Connect a spreader's bell crank to its sliding gate, 20,000 a year. Datum: the centre of the gate's eye with the gate part open; x forward, y left, z up.

The eye is a vertical 5.5 mm hole in a 3 mm plastic plate. The crank's hole, also 5.5 mm, is in 2.5 mm steel sheet, has its axis along y and lies at (71.5, 47.5, -1.1). As the gate travels, the link swings a few degrees in both holes. The hopper's floor is 14.5 mm above the middle of the eye.

The usual force is 30 N, and 400 N either way if the gate jams. The link must not drop out of either hole. It gets wet with salt and is hosed down.

The two holes lie at right angles, so a straight flat bar would need a twist and separate pins. One bent wire is both link and pins.

I use 5 mm S355 wire, zinc plated. One end drops through the eye. The wire then runs above the gate and turns to pass through the crank. Both bends have a 7.5 mm radius at the centre line, which is 5 mm inside, one wire thickness. The run starts 9 mm above the middle of the eye, so its top stays below the floor. That offset sets the stress. The bend cuts the corner, so the wire's centre line peaks about 8 mm up, and 400 N x 8 mm on a 5 mm wire is about 261 MPa. So tight a bend raises this by a third on its inside, to about 348 MPa, and 20 MPa of direct pull makes it 368 MPa. That is just over the 355 MPa of S355, so a hard jam can make the inner skin of the bend yield a little. The wire as a whole still bears it: its full section yields at about 7,400 N mm, against 3,200 N mm here.

Three 1.4 mm cross holes take R-clips. At the eye the bend stops the wire from above, so one clip below is enough. At the crank the bend starts about 4 mm from the sheet, so there is a clip on each side.

The part in FreeCAD (millimetres):

```python
"""Link.

The origin is on the ground below the spreader's spinner, with the brief's axes;
the centre of the gate's eye, the brief's datum, is at (82.0, 61.7, 307.5).
"""

import FreeCAD as App
import Part
from FreeCAD import Vector
from math import cos, radians, sin, tan

TUBE_D = 19
LEG_Y = 133
PLATE_T = 2.5
JOGGLE_RISE = 4
GATE_Z = 306
GATE_TURN = 28
GATE_T = 3
GATE_SET = 8.4
GATE_EYE = (93, 16)
SHEET = 2.5
BRACKET_Z = 3
NYLON_T = 1.6
LEVER_Z = BRACKET_Z + JOGGLE_RISE + PLATE_T + NYLON_T
CRANK_PIVOT = (160, 359)
CRANK_END = (53, -97)  # (length, angle) to the link
ROD_D = 5
ROD_R = 7.5
ROD_OFF = 8
CLIP_HOLE = 1.4
LINK_SKEW = 2
LINK_GAP = 1.3
LINK_OFF = 10
SWIVEL_BORE = 6


def polar(r, angle):
    return r * cos(radians(angle)), r * sin(radians(angle))


def rounded_path(points, radius):
    """Wire through the points, its inner corners rounded to the radius."""
    edges = []
    start = points[0]
    for before, corner, after in zip(points, points[1:], points[2:]):
        back = (before - corner).normalize()
        ahead = (after - corner).normalize()
        half = back.getAngle(ahead) / 2
        reach = radius / tan(half)
        arc_start = corner + back * reach
        arc_mid = corner + (back + ahead).normalize() * (radius / sin(half) - radius)
        arc_end = corner + ahead * reach
        edges.append(Part.LineSegment(start, arc_start).toShape())
        edges.append(Part.Arc(arc_start, arc_mid, arc_end).toShape())
        start = arc_end
    edges.append(Part.LineSegment(start, points[-1]).toShape())
    return Part.Wire(edges)


GATE = App.Placement(Vector(0, 0, GATE_Z), App.Rotation(Vector(0, 0, 1), GATE_TURN))
HOOK_Y = LEG_Y - TUBE_D / 2 - LEVER_Z - SHEET / 2
SWIVEL_Y = HOOK_Y - SHEET / 2 - ROD_OFF + SWIVEL_BORE  # the crank's place along y follows from the hand lever's control rod, which runs straight to it
CRANK_Y = SWIVEL_Y + 0.1 + SHEET
crank_x, crank_z = polar(*CRANK_END)
LINK_AT = Vector(CRANK_PIVOT[0] + crank_x, CRANK_Y - SHEET / 2, CRANK_PIVOT[1] + crank_z)
EYE_AT = GATE.multVec(Vector(GATE_SET + GATE_EYE[0], GATE_EYE[1], GATE_T / 2))

UP = Vector(0, 0, 1)
LINK_WAY = Vector(*polar(1, 90 + LINK_SKEW), 0)

# clip holes: (centre, direction)
LINK_HOLES = [
    (EYE_AT - UP * (GATE_T / 2 + LINK_GAP), Vector(*polar(-1, GATE_TURN), 0)),
    *[(LINK_AT + LINK_WAY * (way * (SHEET / 2 + LINK_GAP)), UP) for way in (1, -1)],
]

points = [
    LINK_HOLES[0][0] - UP * 4,
    EYE_AT + UP * (GATE_T / 2 + ROD_R),
    LINK_AT - LINK_WAY * LINK_OFF,
    LINK_HOLES[1][0] + LINK_WAY * 4,
]
path = rounded_path(points, ROD_R)

profile = Part.Wire(Part.makeCircle(ROD_D / 2, points[0], UP))
result = path.makePipeShell([profile], True, False)

for at, way in LINK_HOLES:
    drill = Part.makeCylinder(CLIP_HOLE / 2, 2 * ROD_D, at - way * ROD_D, way)
    result = result.cut(drill)

Part.show(result)
```
